Under a crop-spraying drone's hub, one part has to tie the structure together and carry what hangs below. Positions are from the hub's axis, nose toward -y; the part's top face is the height datum.

- Hub skin: ends in a round rim 326 mm outside, bonded on top.
- Six arm ribs at 0°, 60° and so on: each ends in a tab 9 mm long radially and 2.28 mm thick, centred at radius 151.5 mm. At full thrust each pulls outward with 540 N.
- Four landing-gear sockets stand on it, with M4 bolts from below at (±127, ±90). A landing adds 1,300 N in all to the weight.
- Battery tray: two M4 screws from below at (±13, -152).
- Spray tank: 12 kg full, on M5 screws from below at (±143, -52) and (±140, 122), removable.
- A hatch of 248 mm and a tray 259 mm long must pass through the middle.
- Outdoor use; 80 a year.

Everything meets in one plane, so a flat ring does the job, laser-cut from 3.04 mm 5052 sheet. It is 325 mm outside, to close the skin's rim, and 286 mm inside, to let hatch and tray through.

The outward pull of six ribs puts the band in hoop tension and bends it between them. At a rib's slot that is 7.3 N m / 185 mm³ plus 468 N / 31 mm², about 55 MPa, against a yield near 190.

The slots are 0.15 mm wider than the tabs on each side, for glue. The front tank screws fall within the band. The rear ones lie at radius 186 mm, so two ears 36 mm wide reach out to them, with 8 mm fillets where they leave the ring. All four holes are 6.4 mm, for M5 clinch nuts: thin aluminium threads would wear as the tank comes off and on. The M4 bolts pass through plain 4.5 mm holes.

CAD program (build123d, mm):

```python
"""Belly ring. It closes the lower shell's rim, ties the six ribs, and carries legs, battery tray and tank. z = 0 is its underside; the top face lies at z = PLATE."""

from build123d import *

ROTOR_ANGLES = (240, 180, 120, 60, 0, 300)  # rotors 1 to 6; the odd ones turn anticlockwise
ARMS = len(ROTOR_ANGLES)
BOND = 0.15  # glue line
CLEAR = {3: 3.4, 4: 4.5, 5: 5.5, 6: 6.6, 8: 9}  # clearance holes, ISO 273
SHEET = 2.28
PLATE = 3.04
RING_D, RING_BORE = 325, 286
RING_EAR_W, RING_EAR_BLEND = 36, 8
CLINCH_M5 = (6.4, 8.7)
RIB_FOOT = (145, 158)
RIB_TAB = 9
LEG_Y = 90
LEG_BOLT_X = 127
FRONT_HANGER, REAR_HANGER = (143, -52, 160), (140, 122, 162)  # on the +x side: the screw in the ring, and the way to the one in the tank
TRAY_SCREWS = [(-13, -152), (13, -152)]
LEG_BOLTS = [(x, y) for x in (-LEG_BOLT_X, LEG_BOLT_X) for y in (-LEG_Y, LEG_Y)]
HANGERS = [Pos(side * x, y) * Rot(0, 0, 90 + side * (way - 90)) for x, y, way in (FRONT_HANGER, REAR_HANGER) for side in (1, -1)]
RING_NUTS = [(hanger.position.X, hanger.position.Y) for hanger in HANGERS]

with BuildPart() as belly:
    with BuildSketch() as flat:
        Circle(RING_D / 2)
        for x, y in RING_NUTS[2:]:
            SlotCenterPoint((x / 2, y / 2), (x, y), RING_EAR_W)
        fillet(flat.vertices().filter_by(lambda v: abs(Vector(v).length - RING_D / 2) < 0.01 and v.Y > 1), RING_EAR_BLEND)
        Circle(RING_BORE / 2, mode=Mode.SUBTRACT)
        with PolarLocations(sum(RIB_FOOT) / 2, ARMS):
            Rectangle(RIB_TAB + 2 * BOND, SHEET + 2 * BOND, mode=Mode.SUBTRACT)
    extrude(amount=PLATE)
    with Locations(*RING_NUTS):
        Hole(CLINCH_M5[0] / 2)
    with Locations(*LEG_BOLTS, *TRAY_SCREWS):
        Hole(CLEAR[4] / 2)

result = belly.part
```
